When one pump of an underwater robot rests, water must not be sucked back through its nozzle. This flap closes it, and the pump's own jet, with about 3 N, must open it. Datum: the hinge axis, at the top of the nozzle. The cheeks' inner faces are 16.3 mm to each side at the axis and, with their draft, 16.5 mm at the nozzle's floor; they are 2 mm thick with 2.2 mm holes on the axis.

The seat is the end of the nozzle's floor, on a plane 0.2 mm outside the axis that leans out by 12° toward the bottom, from 22.8 to 25.4 mm down that plane. The roof's edge is 2.6 mm inward of the axis, from 0.2 to 2.2 mm above it. The flap must stop at 90° of swing. Chlorinated water; 100,000 a year.

ABS is barely heavier than water: the flap's 2 cm³ weigh only about 0.1 g when sunk. So suction, not weight, holds it shut, and it must move freely. It is a plate 1.9 mm thick and 32 mm wide, with 0.3 mm beside each cheek at the hinge and 0.5 mm at the foot. At 25.5 mm long it covers the whole end of the nozzle's floor.

The top is a round knuckle of 4.4 mm. Each end has a seat of 1.98 mm, 8 mm deep, for a grooved stainless pin, 2 x 10 mm. The grooved half grips in the flap and the plain half turns in the cheek's 2.2 mm hole. Two short pins leave the knuckle solid in the middle and go in from outside, after the flap is in place.

Two fingers, which reach 5.2 mm from the hinge axis, stand out above the plate. At 90° they meet the edge of the nozzle's roof, so the jet cannot throw the flap over.

The model, in CadQuery:

```python
"""Outlet flap. Its origin lies on the hinge; it hangs along -Z, with +X outward. Shut in the nozzle, it is turned by 12° about the hinge, its foot outward."""

import math
import cadquery as cq

GAP = 0.3
PIN_L = 10
PIN_SEAT = 1.98
NOZZLE_HALF = 18.3
NOZZLE_WALL = 2
FLAP_L = 25.5
FLAP_T = 1.9
KNUCKLE_D = 4.4
FLAP_HALF = NOZZLE_HALF - NOZZLE_WALL - GAP
FINGER_Y = 9
FINGER_TOP = 2
FINGER_L = 5.2


def lean(height, angle):
    """How far a drafted face moves sideways over that height."""
    return height * math.tan(math.radians(angle))


def finger(y, root=0.4, bottom=0.2, width=3.6):
    """A drafted finger along +X, which has the sizes given at its tip."""
    length = FINGER_L - root
    height = FINGER_TOP - bottom
    g = lean(length, 1.5)
    return (
        cq.Workplane("YZ", origin=(root, y, (FINGER_TOP + bottom) / 2))
        .rect(width + 2 * g, height + 2 * g)
        .workplane(offset=length)
        .rect(width, height)
        .loft(ruled=True)
    )


flap = cq.Workplane("XZ").circle(KNUCKLE_D / 2).extrude(FLAP_HALF, both=True)
flap = flap.union(
    cq.Workplane("XY")
    .box(FLAP_T, 2 * FLAP_HALF, FLAP_L, centered=(False, True, False))
    .translate((0.2, 0, -FLAP_L))
)
for y in (FINGER_Y, -FINGER_Y):
    flap = flap.union(finger(y))

seat_depth = FLAP_HALF - (NOZZLE_HALF - PIN_L - 0.4)
for side in (1, -1):
    flap = flap.cut(
        cq.Workplane("XZ", origin=(0, side * FLAP_HALF, 0))
        .circle(PIN_SEAT / 2)
        .extrude(side * seat_depth)
    )

result = flap
```
